The front half of a spraying drone's body, open on top. Datum: craft centre, nose at −x, floor z 0; mm.

- Two arm roots stand on it at z 320; M5 from below at (−165, ±134), (−208, ±111), (−166, ±83). Their 40 mm barrels leave at z 346, 62° off the long axis.
- A 20 mm leg drops through at (−175, ±101).
- Side beams, 18 wide, z 317–372, lie inside the flanks (y ±115) to x −135; M4 at x −80, −112, z 326, 363.
- Tank's lower body behind x −67; its M16 coupling socket at (−90, −35), with a 22 mm flange whose top lies at z 315.
- Pump mounts, M3, under z 307: x −243, −172, y ±49.
- Manifold on z 320; screws (−116, ±18).
- Hose at (−222, −44), cables at (−100, 12).
- Nose cover: seam z 361 from x −313, 350 between −246 and −234, rising to 374 behind −222.
- Each root pulls 1.6 kN outward at z 320.
- Wet; 2,000 a year.

Many seats at set heights in one wet shell call for an injection moulding in PA6-GF30. Walls are 2.5 mm with 1° of draft, but for 1.7 mm behind the cheek panels and a thin spot beside each leg.

The saddles for the barrels are open upward, so the roots drop in and the mould draws. Under each root screw a boss stands up to z 320, with a well from below that leaves 3 mm under the root. Three screws share the 1.6 kN: 533 / (5 × 3) = 36 MPa on the nylon. The boss at (−166, ±83) is the weak one: the leg's hole thins its wall to 1.2 mm, on the side toward which the root pulls. The seat has 3.8 mm left there between the screw's hole and the leg's: 533 / (2 × 3.8 × 3) = 23 MPa in shear, which wet PA6-GF30 bears.

Ribs 2 mm thick tie the floor to the walls. The end wall has gaps through which the beams pass. Two 7 mm bosses take tapping screws for the manifold.

The holes in the flanks lie across the draw, so they are drilled afterwards, which saves slides. The shallow cheek panels run out at the keel for the same reason. Four 6 mm drains let water out of the floor's bays.

CAD program (build123d, mm):

```python
"""Front frame."""

import functools
import math
from collections import namedtuple
from build123d import *

ROTOR_X, ROTOR_Y, ARM_Z = 365, 458, 346  # a diagonal of 1171
ARM_ANGLE = 62  # from the craft's long axis
FOLD = 292  # from the rotor's axis to the fold
Hinge = namedtuple("Hinge", "roll angle")
INNER, OUTER = Hinge(6, 128), Hinge(0, 108)  # the arms of a side fold past each other; the inner one's pin leans, which lifts its nozzle over the skid
FRAME_WALL, FRAME_DRAFT = 2.5, 1
RIM_Z, KEEL_Z, WAIST_Z = 374, 307, 314
FLANK_Y, FLARE_X, KEEL_X = 115, 122, 160
FRONT_END, REAR_END, TAIL_X = -67, 70, 265
CORNER_U = -78  # the frame's corner wall, along the arm from the fold
DECK_T = 2
DECK_Z = RIM_Z - DECK_T
BEAM_H = 55
BEAM_W = 18
BEAM_Z = DECK_Z - BEAM_H
BEAM_SCREW_X = (80, 112)
BEAM_SCREW_Z = (326, 363)
WELL_D, WELL_SEAT = 11, 3  # screw wells under the arm roots
CHEEK_PANEL = ((-296, -255), 354, 0.8)  # from and to along x, top, depth
NOSE_LEAN = 24
CHIN = (-313, 361)  # x and z of the seam under the nose
COUPLING = (-90, -35)
ROOT_R = 20
ROOT_HALF = 26
ROOT_POSTS = [(-88, 24), (-88, -24), (-133, 0)]
LEG_U = -112
CORE_DRAFT = 2
PORT_X = -222
PORT_Y = 44
MOUNTS = [(x, y) for x in (-243, -172) for y in (-49, 49)]
MANIFOLD_X = -130
CLEAR = {3: 3.4, 4: 4.5, 5: 5.5, 6: 6.6}
DOWN = (0, 0, -1)
ALONG_X = Plane.YZ
Drilled = namedtuple("Drilled", "at along d depth tap tap_depth countersink ream", defaults=(0, 0, 0, 0))


def sin(degrees):
    return math.sin(math.radians(degrees))


def cos(degrees):
    return math.cos(math.radians(degrees))


def tan(degrees):
    return math.tan(math.radians(degrees))


def spun(profile, on=Plane.XY, mode=Mode.ADD):
    """Revolves corners (radius, height) about the normal of a plane."""
    with BuildSketch(Plane(on.origin, on.x_dir, -on.y_dir)) as section:
        Polygon(*profile, align=None)
    return revolve(section.sketch, Axis(on.origin, on.z_dir), mode=mode)


def peg(at, d, z0, z1, draft=0, on=Plane.XY, mode=Mode.ADD):
    """A round boss or hole of diameter d at z0, which narrows toward z1 by its draft."""
    end = d / 2 - abs(z1 - z0) * tan(draft)
    return spun([(0, z0), (d / 2, z0), (end, z1), (0, z1)], Plane(on.from_local_coords((*at, 0)), on.x_dir, on.z_dir), mode)


def block(at, length, width, z0, z1, radius=0, draft=0, turn=0, on=Plane.XY, mode=Mode.ADD):
    """A pad or pocket of that size at z0, which narrows toward z1 by its draft."""
    ends = []
    for z, less in ((z0, 0), (z1, abs(z1 - z0) * tan(draft))):
        with BuildSketch(on.offset(z)) as end, Locations(at):
            if radius:
                RectangleRounded(length - 2 * less, width - 2 * less, max(radius - less, 0.2), rotation=turn)
            else:
                Rectangle(length - 2 * less, width - 2 * less, rotation=turn)
        ends.append(end.sketch)
    if draft:
        return loft(ends, ruled=True, mode=mode)
    return extrude(ends[0], abs(z1 - z0), dir=on.z_dir * math.copysign(1, z1 - z0), mode=mode)


def prism(corners, on, z0, z1, radius=0, mode=Mode.ADD):
    with BuildSketch(on.offset(z0)) as outline:
        Polygon(*corners, align=None)
        if radius:
            fillet(outline.vertices(), radius)
    return extrude(outline.sketch, z1 - z0, dir=on.z_dir, mode=mode)


def plain(at, along, d, depth):
    return Drilled(at, along, d, depth)


def drill(holes):
    for hole in holes:
        r, on = (hole.ream or hole.d) / 2, Plane(hole.at, z_dir=hole.along)
        mouth = [(hole.tap / 2, -0.5), (hole.tap / 2, hole.tap_depth), (r, hole.tap_depth)] if hole.tap else [(r, -0.5)]
        if hole.countersink:
            mouth = [(hole.countersink / 2, -0.5), (hole.countersink / 2, 0), (r, hole.countersink / 2 - r)]
        spun([(0, -0.5), *mouth, (r, hole.depth), (0, hole.depth + r / tan(59))], on, Mode.SUBTRACT)


def facet(a, b, c, out):
    """The plane through three corners; its normal looks toward out."""
    normal = (Vector(b) - Vector(a)).cross(Vector(c) - Vector(a)).normalized()
    return Plane(a, z_dir=normal if normal.dot(Vector(out)) > 0 else -normal)


def wall(a, b, z, lean):
    """The plane through two places at height z. It looks to the left of a to b, and upward by lean."""
    way = (Vector(b) - Vector(a)).normalized()
    return Plane((*a, z), z_dir=(-way.Y * cos(lean), way.X * cos(lean), sin(lean)))


def level(z, way=1):
    return Plane((0, 0, z), z_dir=(0, 0, way))


def faceted(facets, inset=0, mirrored=True):
    """The convex body behind all these planes, and behind their mirror images across the craft's middle."""
    body = Solid.make_box(900, 500, 700, Plane((-450, -250, 0)))
    for plane in facets:
        o, n = plane.origin - plane.z_dir * inset, plane.z_dir
        for side in (1, -1) if mirrored and abs(n.Y) > 1e-6 else (1,):
            body = body.split(Plane((o.X, side * o.Y, o.Z), z_dir=(n.X, side * n.Y, n.Z)), Keep.BOTTOM)
    return body


def pod_place(corner):
    sx, sy = corner
    return Pos(sx * ROTOR_X, sy * ROTOR_Y, ARM_Z) * Rot(0, 0, math.degrees(math.atan2(sy * sin(ARM_ANGLE), sx * cos(ARM_ANGLE))))


def hinge_of(corner):
    return INNER if corner[0] == corner[1] else OUTER


def fold_place(corner):
    """The outer arms' roots and fittings lie upside down, so that every pin stands toward the flank."""
    return pod_place(corner) * Pos(-FOLD, 0, 0) * Rot(0 if hinge_of(corner) is INNER else 180, 0, 0)


def point(place, x, y, z):
    return (place * Pos(x, y, z)).position


def plan(corner, u, v):
    at = point(fold_place(corner), u, v, 0)
    return at.X, at.Y


def root_posts(end):
    return [plan((end, sy), *post) for sy in (-1, 1) for post in ROOT_POSTS]


def leg_tops(end):
    return [plan((end, sy), LEG_U, 0) for sy in (-1, 1)]


CORNER = plan((1, 1), CORNER_U, 35.5)  # where the flare meets the corner wall
NOSE_FRONT = wall((CHIN[0], -10), (CHIN[0], 10), CHIN[1], -NOSE_LEAN)
NOSE_VEE = wall((CHIN[0], 16), (-298, 42), CHIN[1], -22)
NOSE_CHEEK = wall((-315, 39), (-227, 112), CHIN[1], -3)
NOSE_CORNER = wall(plan((-1, 1), CORNER_U, -30), plan((-1, 1), CORNER_U, 30), RIM_Z, -FRAME_DRAFT)
FLANK = wall((0, FLANK_Y), (1, FLANK_Y), RIM_Z, -FRAME_DRAFT)
TAIL_CORNER = [plan((1, 1), CORNER_U, -46), (TAIL_X, 45)]


def nose_seam(top):
    """The seam between the front frame and the nose canopy, from the side; behind, the gasket lies between their two rims."""
    knee, rise = (-222, CHIN[1]), 6 / (RIM_Z - CHIN[1])
    return [(-400, CHIN[1]), (-253, CHIN[1]), (-246, 350), (-234, 350), knee, (knee[0] + (top - knee[1]) * rise, top), (0, top)]


@functools.cache
def frame_form(end, inset=0):
    """The outside of the front (-1) or rear (1) frame, or with an inset the room in it."""
    start = REAR_END if end > 0 else FRONT_END
    order = lambda a, b: (a, b)[::end]
    common = [level(RIM_Z + 2 * inset), level(KEEL_Z, -1), facet((end * KEEL_X, 0, KEEL_Z), (end * KEEL_X, 1, KEEL_Z), (start, 0, WAIST_Z), DOWN)]
    if end > 0:
        tip = [wall(CORNER, TAIL_CORNER[0], RIM_Z, -FRAME_DRAFT), wall(*TAIL_CORNER, RIM_Z, -FRAME_DRAFT), wall((TAIL_X, 1), (TAIL_X, 0), RIM_Z, -FRAME_DRAFT)]
    else:
        tip = [NOSE_FRONT, NOSE_VEE, NOSE_CHEEK, NOSE_CORNER]
    inner_end = wall(*order((start, 0), (start, 1)), RIM_Z, -FRAME_DRAFT)
    flare = wall(*order((end * FLARE_X, FLANK_Y), (end * CORNER[0], CORNER[1])), RIM_Z, -FRAME_DRAFT)
    return faceted([*common, *tip, inner_end, FLANK], inset).fuse(faceted([*common, *tip, inner_end, flare], inset)).clean()


def beam_y(z):
    """The beam's web leans with the frame's draft."""
    return FLANK_Y - FRAME_WALL / cos(FRAME_DRAFT) - (RIM_Z - z) * tan(FRAME_DRAFT)


def flank_screws(end):
    """The places of the screws through a frame's flanks, as planes that look outward."""
    return [Plane((end * x, sy * (FLANK_Y - (RIM_Z - z) * tan(FRAME_DRAFT)), z), z_dir=(0, sy * cos(FRAME_DRAFT), -sin(FRAME_DRAFT)))
            for sy in (-1, 1) for x in BEAM_SCREW_X for z in BEAM_SCREW_Z]


def frame_holes(end):
    return [plain(p.origin, -p.z_dir, CLEAR[4], FRAME_WALL + 1) for p in flank_screws(end)]


def frame_wells(end):
    """Wells from below, for the screws into the arm roots."""
    with BuildPart() as wells:
        for at in root_posts(end):
            peg(at, WELL_D + 0.6, KEEL_Z, ARM_Z - ROOT_HALF - WELL_SEAT, CORE_DRAFT)
    return wells.part


def frame_tub(end):
    """What both frames share: the shell, saddles and seats for the arm roots, ribs, and gaps for the side beams."""
    seat, start = ARM_Z - ROOT_HALF, REAR_END if end > 0 else FRONT_END
    with BuildPart() as inside:
        for at in root_posts(end):
            peg(at, WELL_D + 5.6, KEEL_Z + 1, seat, FRAME_DRAFT)
        for sy in (-1, 1):  # ribs
            block((end * 140, sy * 93), 2, 74, KEEL_Z + 1, seat - 4, draft=FRAME_DRAFT)
        for x in (-140, -208, -262) if end < 0 else (240,):
            block((x, 0), 2, 240, KEEL_Z + 1, seat - 4, draft=FRAME_DRAFT)
        add(frame_form(end, 1), mode=Mode.INTERSECT)
    with BuildPart() as tub:
        add(frame_form(end))
        add(frame_form(end, FRAME_WALL), mode=Mode.SUBTRACT)
        add(inside.part)
        add(frame_wells(end), mode=Mode.SUBTRACT)
        for at in root_posts(end):
            peg(at, CLEAR[5], KEEL_Z, seat + 1, mode=Mode.SUBTRACT)
        for at in leg_tops(end):
            peg(at, 29, seat + 1, KEEL_Z - 1, CORE_DRAFT, mode=Mode.SUBTRACT)
        for sy in (-1, 1):
            r = ROOT_R + 0.2
            with BuildSketch(Plane(pod_place((end, sy))).offset(0) * Pos(CORNER_U - FOLD, 0, 0) * ALONG_X.location) as saddle:
                Circle(r)
                Polygon((-r, 0), (r, 0), (r + 30 * tan(CORE_DRAFT), 30), (-r - 30 * tan(CORE_DRAFT), 30), align=None)
            extrude(saddle.sketch, 4, both=True, mode=Mode.SUBTRACT)
            gap = [(beam_y(BEAM_Z) - BEAM_W - 1, BEAM_Z - 0.4), (beam_y(BEAM_Z - 0.4), BEAM_Z - 0.4), (beam_y(RIM_Z + 1), RIM_Z + 1), (beam_y(BEAM_Z) - BEAM_W - 3, RIM_Z + 1)]
            prism([(sy * y, z) for y, z in gap], ALONG_X, start - 6, start + 6, mode=Mode.SUBTRACT)
    return tub.part


MANIFOLD_SCREWS = [(MANIFOLD_X + 14, y) for y in (-18, 18)]
UNIT_SEAT, SOCKET_SEAT = 320, 315
RISER, PUMP_LEAD = (PORT_X, -PORT_Y), (-100, 12)
KEEL_DRAINS = [(x, 28) for x in (-268, -214, -146, -134)]  # one in each bay
KEEL_SLOPE = math.degrees(math.atan2(WAIST_Z - KEEL_Z, KEEL_X + FRONT_END))


def cheek_panels():
    """A sunk panel in each cheek. It runs out at the keel, so that the mould draws it."""
    (a, b), top, deep = CHEEK_PANEL
    corners = [on_cheek(x, z) for x, z in ((a, top), (b, top), (b + 1, KEEL_Z - 1), (a - 1, KEEL_Z - 1))]
    with BuildPart() as panel:
        prism([tuple(NOSE_CHEEK.to_local_coords(at))[:2] for at in corners], NOSE_CHEEK, -deep, 1)
    return [panel.part, panel.part.mirror(Plane.XZ)]


def on_cheek(x, z):
    o, n = NOSE_CHEEK.origin, NOSE_CHEEK.z_dir
    return Vector(x, o.Y - (n.X * (x - o.X) + n.Z * (z - o.Z)) / n.Y, z)


@functools.cache
def front_frame_moulding():
    with BuildPart() as frame:
        add(frame_tub(-1))
        peg(COUPLING, 30, KEEL_Z, SOCKET_SEAT + 3, FRAME_DRAFT)
        add(frame_form(-1), mode=Mode.INTERSECT)
        prism([*nose_seam(RIM_Z), (0, 400), (-400, 400)], Plane.XZ, -200, 200, mode=Mode.SUBTRACT)
        add(cheek_panels(), mode=Mode.SUBTRACT)
        for at in MANIFOLD_SCREWS:  # bosses for tapping screws
            peg(at, 7, keel(at[0]) + 1.5, UNIT_SEAT, FRAME_DRAFT)
            peg(at, 2.45, UNIT_SEAT, keel(at[0]) + 1.5, 0.6, mode=Mode.SUBTRACT)
        peg(COUPLING, 25, KEEL_Z, SOCKET_SEAT, CORE_DRAFT, mode=Mode.SUBTRACT)
        for at, d in [*((at, CLEAR[3]) for at in MOUNTS), *((at, 6) for at in KEEL_DRAINS), (COUPLING, 16.4), (RISER, 11), (PUMP_LEAD, 14)]:
            peg(at, d, KEEL_Z - 1, UNIT_SEAT + 1, mode=Mode.SUBTRACT)
    return frame.part


def keel(x):
    """The height of the front frame's underside."""
    return KEEL_Z + max(x + KEEL_X, 0) * tan(KEEL_SLOPE)


with BuildPart() as frame:
    add(front_frame_moulding())
    drill(frame_holes(-1))

result = frame.part
```
